A telescopic X-ray C-arm has a moving half that carries the detector head, and this is its frame, 120 a year. It rides on four runner blocks, 118 mm apart across and 246 mm apart in height. Each has four M6 threads on a 35 mm square, to be screwed from the front. A toothed rack lies between them on the same plane. It has four M6 threads, also to be screwed from the front, 28.5 mm to one side of the middle and 90 mm apart, the lowest 12 mm under the lower blocks' centre. From that plane and the lower blocks' centre, the head's plate is bolted up against a face 693 mm higher, by four M10 screws 693 and 763 mm out, 132 mm apart, with two 8 mm dowels between them. The head weighs about 50 kg and hangs 928 mm out, and the robot also rolls the C onto its side. Covers leave 206 mm of width. From the same plane and centre, they stand on M6 spacers on both sides of the frame, 14 mm out at 63 and 183 mm up, and 40, 288 and 678 mm out at 348, 613 and 725 mm up. An M5 screw on each side, 14 mm out and 280.5 mm up, holds the bar of a roller cover. An energy chain's bracket is screwed to the front by two M5 screws, 35 and 63 mm up and 50 mm from the middle, on the side away from the rack. Six lines of up to 7 mm must run up inside, and the space under the arch belongs to the patient.

The head's weight acts 928 mm out and puts 50 × 9.81 × 0.928 = 455 N m on the runners, about 1.9 kN on each pair, while the C stands upright. With the C on its side the same moment acts across the 118 mm between the rails: 455 / 0.118 = 3.9 kN on each rail's pair. That too is little for strength, but any bending tilts the detector. A closed, curved box is stiff for its weight, and A356 cast in sand makes it in one piece with the lines' channel inside.

The frame is 166 mm wide. Its lower end is a slab 28 mm thick, which takes the runners and rack on one milled face, with screws through from the front. Above it the arch is hollow, with skins of about 13 mm on its outer and inner curve and thicker sides, and follows the covers so that the patient's space stays free. Round holes of 34 mm go through its sides, and the lowest two lie where both skins stay whole. With the lowest 13 mm further back and 5 mm higher, it would cut into the outer skin and leave 4 mm of it, and just 2.5 mm at the side faces. The next, 8 mm further back and 7 mm higher, would leave 10 mm.

It is cast lying on its side, so the arch's draft runs from the middle plane to both sides. The slab's front, back and lower end, the arch's ends, and the head's pads with the step behind them have the same 1.5°, 2.2 mm over each half. Square, they would drag on the sand over 83 mm of pull on each side. The slab's front has 4 mm of stock, measured at the side faces where the draft leaves least. It is then milled to 28 mm, so that the screw heads lie flat. The pads for the head's plate are milled, and the two dowel holes are reamed together with that plate, so the beam's position doesn't depend on two separate drillings.

The model, in build123d:

```python
"""Upper frame. x runs out toward the head, z up, and y = 0 is the middle plane. The runners' plane is x = 122, and the lower blocks' centre z = 47."""

import math
from functools import cache
from types import SimpleNamespace as Sizes
from build123d import *

WALL = 3
STOCK, DRAFT = 4, 1.5  # castings
FAR = 3000
FULL = math.inf


def blended(corners, blends, closed):
    """Start and middle of each straight and each blend along a chain of corners."""
    def reach(i, j):
        way, a, b = corners[j] - corners[i], blends[i], blends[j]
        if a == FULL:
            return corners[i] + way * (1 - min(b / way.length, 0.5))
        return corners[i] + way * min(a / way.length, 0.5 if b == FULL else 0.48)

    count, out = len(corners), []
    if not closed and blends[1] != FULL:
        out += [corners[0], (corners[0] + reach(1, 0)) / 2]
    for i in range(count) if closed else range(1, count - 1):
        j = (i + 1) % count
        a, b = reach(i, i - 1), reach(i, j)
        out += [a, (a + corners[i] * 2 + b) / 4]
        if not closed and j == count - 1:
            out.append(b)
        elif FULL not in (blends[i], blends[j]):
            out += [b, (b + reach(j, i)) / 2]
    return out


def poles(line):
    """Bezier poles of the parabolas through a line of starts and middles."""
    return [p * 2 - (line[k - 1] + line[(k + 1) % len(line)]) / 2 if k % 2 else p for k, p in enumerate(line)]


def inset(outline, by):
    """A flat outline (u, v, blend) with each side moved in; by is one size, or one for the side after each corner."""
    by = by if isinstance(by, (list, tuple)) else [by] * len(outline)
    pts = [Vector(p[:2]) for p in outline]
    sides = [(b - a).normalized() for a, b in zip(pts, pts[1:] + pts[:1])]
    hand = math.copysign(1, sum(a.cross(b).Z for a, b in zip(pts, pts[1:] + pts[:1])))
    out = []
    for k, (p, corner) in enumerate(zip(pts, outline)):
        a, b = sides[k - 1], sides[k]
        bend = a.cross(b).Z * hand
        q = p + (b * by[k - 1] - a * by[k]) / bend
        out.append((q.X, q.Y, max(corner[2] - (by[k - 1] + by[k]) / 2 * bend / (1 + a.dot(b)), 8)))
    return out


def rounded_outline(outline):
    """A face from corners (u, v, radius)."""
    area = sum(a[0] * b[1] - a[1] * b[0] for a, b in zip(outline, outline[1:] + outline[:1]))
    with BuildSketch(mode=Mode.PRIVATE) as s:
        Polygon(*[p[:2] for p in outline[::1 if area > 0 else -1]], align=None)
        for u, v, radius in outline:
            if radius:
                fillet(s.vertices().sort_by_distance((u, v, 0))[0], radius)
    return s.sketch


def plan(ring):
    """The face that an outline of corners (u, v, blend) encloses."""
    hull = poles(blended([Vector(p[:2]) for p in ring], [p[-1] for p in ring], True))
    hull.append(hull[0])
    face = Face(Wire([Edge.make_bezier(*hull[k:k + 3]) for k in range(0, len(hull) - 1, 2)]))
    return face if face.normal_at().Z > 0 else -face


PITCH = {3: 0.5, 4: 0.7, 5: 0.8, 6: 1, 8: 1.25, 10: 1.5, 12: 1.75, 16: 2, 20: 2.5, 24: 3}
TAP_DRILL = {3: 2.5, 4: 3.3, 5: 4.2, 6: 5, 8: 6.8, 10: 8.5, 12: 10.2, 16: 14, 24: 21}
CLEAR = {3: 3.4, 4: 4.5, 5: 5.5, 6: 6.6, 8: 9, 10: 11, 12: 13.5, 16: 17.5, 20: 22, 24: 25}  # ISO 273
SCREW_HEAD = {3: (5.5, 2.5), 4: (7, 3), 5: (8.5, 4), 6: (10, 5), 8: (13, 6), 10: (16, 8), 12: (18, 10), 16: (24, 14), 20: (30, 17)}  # ISO 4762: head, socket
PLAY = 0.06
STUD = 8
FACED = 16
ABOVE = (Align.CENTER, Align.CENTER, Align.MIN)
CUT = Mode.SUBTRACT


def facing(way, x=0, y=0, z=0):
    """A plane through (x, y, z) that looks along way. Its own axes are (x, y) for +z, (x, z) for -y and (y, z) for +x; the second turns round for -z, +y and -x."""
    normal = [(1 if way[0] == "+" else -1) * (way[1] == axis) for axis in "xyz"]
    return Plane((x, y, z), x_dir=(0, 1, 0) if way[1] == "x" else (1, 0, 0), z_dir=normal)


def turned_round(spots):
    return [(u, -v) for u, v in spots]


def grid(us, vs):
    return [(u, v) for u in us for v in vs]


def both(size):
    return -size, size


def disc(d, z0, z1, mode=Mode.ADD, at=((0, 0),), plane=Plane.XY):
    with Locations(*[plane.location * Pos(*spot, min(z0, z1)) for spot in at]):
        Cylinder(d / 2, abs(z1 - z0), align=ABOVE, mode=mode)


def block(xs, ys, zs, mode=Mode.ADD, plane=Plane.XY):
    with Locations(plane.location * Pos(sum(xs) / 2, sum(ys) / 2, sum(zs) / 2)):
        Box(*(abs(b - a) for a, b in (xs, ys, zs)), mode=mode)


def prism(outline, z0, z1, mode=Mode.ADD, plane=Plane.XY):
    """An outline, as a face or as corners (u, v, radius), between two heights over a plane."""
    face = rounded_outline(outline) if isinstance(outline, list) else outline
    extrude(plane.offset(z0).location * face, amount=z1 - z0, dir=plane.z_dir, mode=mode)


def spun(profile, mode=Mode.ADD, plane=Plane.XY):
    """A profile (r, z) or (r, z, radius), revolved about the plane's normal."""
    section = plane.location * Plane.XZ.location * rounded_outline([(*p, 0)[:3] for p in profile])
    revolve(section, Axis(plane.origin, plane.z_dir), mode=mode)


def bolts(plane, spots, m, grip, length, rise=0, sunk=0):
    """Screws through a wall as thick as grip into the face that the plane lies on; with rise, into spacers of that height."""
    bite = STUD if rise else length - grip
    return Sizes(plane=plane, spots=spots, m=m, grip=grip, length=length, rise=rise, sunk=sunk, depth=bite + 2 * PITCH[m])


def clamp_holes(face, spots, wall):
    """For the screws that hold a casting on the mill's table"""
    return bolts(face.offset(-wall), spots, 6, wall, 0)


def carried(place, b):
    """The same bolts, as they lie in the frame that place stands in."""
    return bolts(Plane(place * b.plane.location), b.spots, b.m, b.grip, b.length, b.rise, b.sunk)


def threaded(*sets):
    """The tapped holes of bolted joints, drilled three pitches deeper."""
    for b in sets:
        disc(b.m, -b.depth, 0, CUT, b.spots, b.plane)
        disc(TAP_DRILL[b.m], -b.depth - 3 * PITCH[b.m], 0, CUT, b.spots, b.plane)


def cleared(*sets):
    """The through holes and counterbores of bolted joints."""
    for b in sets:
        head = b.rise + b.grip
        disc(CLEAR[b.m], b.rise - 1, head + 1, CUT, b.spots, b.plane)
        if b.sunk:
            disc(SCREW_HEAD[b.m][0] + 2, head, head + b.sunk + 1, CUT, b.spots, b.plane)


def dowels(plane, spots, d, length, grip):
    """Dowel pins m6, through a wall as thick as grip into the face that the plane lies on; both holes are reamed H7."""
    return Sizes(plane=plane, spots=spots, d=d, length=length, grip=grip, depth=length - grip + 2)


def pinned(*sets):
    """The blind holes of dowelled joints."""
    for pins in sets:
        disc(pins.d, -pins.depth, 0, CUT, pins.spots, pins.plane)


def seat(plane, face, *bores, spigot=None, back=None):
    """A machined face (a diameter, two sides, or 0) with bores (diameter, depth) or a spigot (diameter, height); back: the far side is faced to that diameter."""
    return Sizes(plane=plane, face=face, bores=bores, spigot=spigot, back=back)


def machined(*seats, lead_in=1):
    """Faces and bores seats; each mouth and spigot has a lead-in."""
    for cut in seats:
        if isinstance(cut.face, tuple):
            block(both(cut.face[0] / 2), both(cut.face[1] / 2), (0, FACED), CUT, cut.plane)
        elif cut.spigot:
            r, high = (cut.spigot[0] - PLAY) / 2, cut.spigot[1]
            spun([(0, high), (r - lead_in, high), (r, high - lead_in), (r, 0), (cut.face / 2, 0), (cut.face / 2, FACED), (0, FACED)], CUT, cut.plane)
        elif cut.face:
            disc(cut.face, 0, FACED, CUT, plane=cut.plane)
        if cut.bores:
            mouth = cut.bores[0][0] / 2
            profile = [(0, 0), (mouth + lead_in, 0), *[(mouth, -lead_in)] * (lead_in > 0)]
            for (d, depth), (inner, _) in zip(cut.bores, [*cut.bores[1:], (0, 0)]):
                profile += [(d / 2, -depth), (inner / 2, -depth)]
            spun(profile, CUT, cut.plane)
        if cut.back:
            disc(cut.back, -cut.bores[-1][1] - 2 * STOCK, -cut.bores[-1][1], CUT, plane=cut.plane)


BOW_SIDE = 106
BOW_Z = 340
UPPER_BAND = [(112, 280, 15), (112, 480, FULL), (420, 745, FULL), (800, 824, FULL), (1000, 823, 15), (1000, 720, 15), (800, 719, FULL), (460, 640, FULL), (194, 440, FULL), (194, 280, 15)]


def side_plane(left, y):
    return facing("+y" if left else "-y", y=y if left else -y)


def side_screws(left, y, spots, rise):
    """Spacers and screws that hold a side cover."""
    return bolts(side_plane(left, y), turned_round(spots) if left else spots, 6, WALL, 10, rise)


FRAME_Z = (-325, 368)
FRAME_WALL = 13
RAIL_SEAT_X = 86
RAIL = Sizes(y=59, width=23, height=22, z=(-295, 335), pitch=60, runner=(48, 36, 84), runner_z=(47, 293), holes=35, stop=(16, 24))  # size 25, ISO 12090-1
RAILS = [facing("+x", RAIL_SEAT_X, y).location for y in both(RAIL.y)]
RUNNERS = [rail * Pos(0, z) for rail in RAILS for z in RAIL.runner_z]
SLIDER_X = (RAIL_SEAT_X + RAIL.runner[1], 150)
SLIDER_Z = (3, 338)
SLIDER_HALF = 83
RACK = (20, 19.5, 34.5)
RUNNER_BOLTS = bolts(facing("+z", z=RAIL.runner[1]), grid(*[both(RAIL.holes / 2)] * 2), 6, SLIDER_X[1] - SLIDER_X[0], 35)
RACK_BOLTS = bolts(facing("+x", SLIDER_X[0]), grid([RACK[2] - 6], [35, 125, 215, 305]), 6, SLIDER_X[1] - SLIDER_X[0], 40)
CHAIN = Sizes(x=173, wide=28, d=20, r=50, fixed=(30, FRAME_Z[0] + 24), moving=(-70, 96), lead=14)
CHAIN_BOLTS = {"fixed": bolts(facing("+z", z=FRAME_Z[0]), grid([CHAIN.x - 8, CHAIN.x + 8], [60]), 5, 4, 12),
               "moving": bolts(facing("+x", SLIDER_X[1]), grid([CHAIN.moving[0] + 20], [CHAIN.moving[1] - 14, CHAIN.moving[1] + 14]), 5, 4, 12)}
BLIND = Sizes(name="roller cover with spring drum and side guides, coated fabric 182 wide, 320 of travel", x=109, t=0.6, half=91, end=343, drum=(82, 26))
BLIND_BAR = Sizes(t=2, z=(BLIND.end, 355), arm=(314, 341), x=146)
BOW_HOLES = [(183, 435), (243, 525), (345, 622), (480, 692), (620, 737), (750, 762)]
BOW_END, HEAD_PLATE_Z, SLEEVE_T = 905, (730, 740), 2
HEAD_PLATE_BOLTS = bolts(facing("-z", z=HEAD_PLATE_Z[1]), grid([815, 885], both(66)), 10, 10, 35)
HEAD_DOWELS = dowels(HEAD_PLATE_BOLTS.plane, grid([850], both(66)), 8, 20, 10)


def upper_band_screws(left):
    return side_screws(left, SLIDER_HALF, [(162, 395), (410, 660), (800, 772)], BOW_SIDE - WALL - SLIDER_HALF)


def lift_sleeve_screws(left):
    spots = grid([sum(SLIDER_X) / 2], [110, 230])
    return bolts(side_plane(left, SLIDER_HALF), turned_round(spots) if left else spots, 6, SLEEVE_T, 10, rise=20)


def blind_bar_bolts(left):
    spots = [(sum(SLIDER_X) / 2, sum(BLIND_BAR.arm) / 2)]
    return bolts(side_plane(left, SLIDER_HALF), turned_round(spots) if left else spots, 5, BLIND_BAR.t, 12)


def bow(outline, half_width, margin):
    """A frame that follows a band's outline inside its covers, with draft from its middle plane."""
    lean = half_width * math.tan(math.radians(DRAFT))
    for y in both(half_width):
        loft([facing("-y", y=at).location * plan(inset(outline, [m + extra for m in margin])) for at, extra in ((0, 0), (y, lean))], ruled=True)


def drafted(outline, half_width, mode=Mode.ADD):
    """Corners (u, v, radius) on the middle plane, drawn out to both sides with draft; what is cut away widens toward the sides."""
    lean = half_width * math.tan(math.radians(DRAFT)) * (-1 if mode == CUT else 1)
    end = [(*moved[:2], corner[2]) for moved, corner in zip(inset(outline, lean), outline)]
    for y in both(half_width):
        loft([facing("-y", y=at).location * rounded_outline(corners).face() for at, corners in ((0, outline), (y, end))], ruled=True, mode=mode)


UPPER_MARGIN = [7.5] * 10
UPPER_SEATS = Sizes(runners=seat(facing("-x", SLIDER_X[0], 0, 225), (200, 460)), front=seat(facing("+x", SLIDER_X[1], 0, 132), (200, 400)), head=seat(facing("-z", 850, 0, HEAD_PLATE_Z[1]), (120, 200)))
UPPER_THREADS = [HEAD_PLATE_BOLTS, CHAIN_BOLTS["moving"], *(b(left) for left in (False, True) for b in (upper_band_screws, lift_sleeve_screws, blind_bar_bolts))]
UPPER_CLAMPS = clamp_holes(facing("-x", SLIDER_X[0]), turned_round(grid(both(26), [15, 65, 165, 260])), SLIDER_X[1] - SLIDER_X[0])
UPPER_SIDE_CLAMPS = clamp_holes(facing("-y", y=-SLIDER_HALF), [(287, 579), (550, 716), (685, 751), (850, 790)], 2 * SLIDER_HALF)
CLAMP_SINK = (14, 6, 10.2)  # drilled for the heads that lie under the runners' seat: diameter, depth, and depth of the point


@cache
def upper_frame_casting():
    stock = STOCK + SLIDER_HALF * math.tan(math.radians(DRAFT))  # on the middle plane; the draft leaves STOCK at the side faces
    side, pad, inner = facing("-y"), HEAD_PLATE_Z[1] - stock, SLIDER_HALF - 2 * FRAME_WALL - 4
    with BuildPart() as p:
        bow(UPPER_BAND, SLIDER_HALF, UPPER_MARGIN)
        drafted([(100, 250, 0), (200, 250, 0), (200, BOW_Z + 12, 0), (100, BOW_Z + 12, 0)], SLIDER_HALF + 10, CUT)
        drafted([(774, 700, 0), (1020, 700, 0), (1020, 840, 0), (BOW_END, 840, 0), (BOW_END, pad, 0), (793, pad, 0), (793, pad + 9, 4), (774, pad + 9, 6)], SLIDER_HALF + 10, CUT)
        block((800, FAR), both(inner), (700, pad + 20), CUT)
        drafted([(SLIDER_X[0] - stock, SLIDER_Z[0], 3), (SLIDER_X[1] + stock, SLIDER_Z[0], 3), (SLIDER_X[1] + stock, 332, 6), (183, 350, 0), (183, 372, 0), (128, 372, 0),
                 (SLIDER_X[0] - stock, BOW_Z - 4, 0)], SLIDER_HALF)
        with BuildSketch(mode=Mode.PRIVATE) as hollow:
            add(plan(inset(UPPER_BAND, 21)))
            add(rounded_outline([(SLIDER_X[1] + 2, 300, 0), (FAR, 300, 0), (FAR, FAR, 0), (0, FAR, 0), (0, 400, 0), (SLIDER_X[1] + 2, 370, 0)]), mode=Mode.INTERSECT)
        prism(hollow.sketch, *both(inner), CUT, side)
        disc(34, -FAR, FAR, CUT, BOW_HOLES, side)
    return p.part


with BuildPart() as p:
    add(upper_frame_casting())
    machined(UPPER_SEATS.runners, UPPER_SEATS.front, UPPER_SEATS.head)
    cleared(UPPER_CLAMPS, UPPER_SIDE_CLAMPS, RACK_BOLTS, *(carried(at, RUNNER_BOLTS) for at in RUNNERS))
    d, deep, point = CLAMP_SINK
    for spot in UPPER_CLAMPS.spots:
        spun([(0, 0), (d / 2, 0), (d / 2, -deep), (0, -point)], CUT, Plane(UPPER_CLAMPS.plane.location * Pos(*spot, UPPER_CLAMPS.grip)))
    threaded(*UPPER_THREADS)
    pinned(HEAD_DOWELS)

result = p.part
```
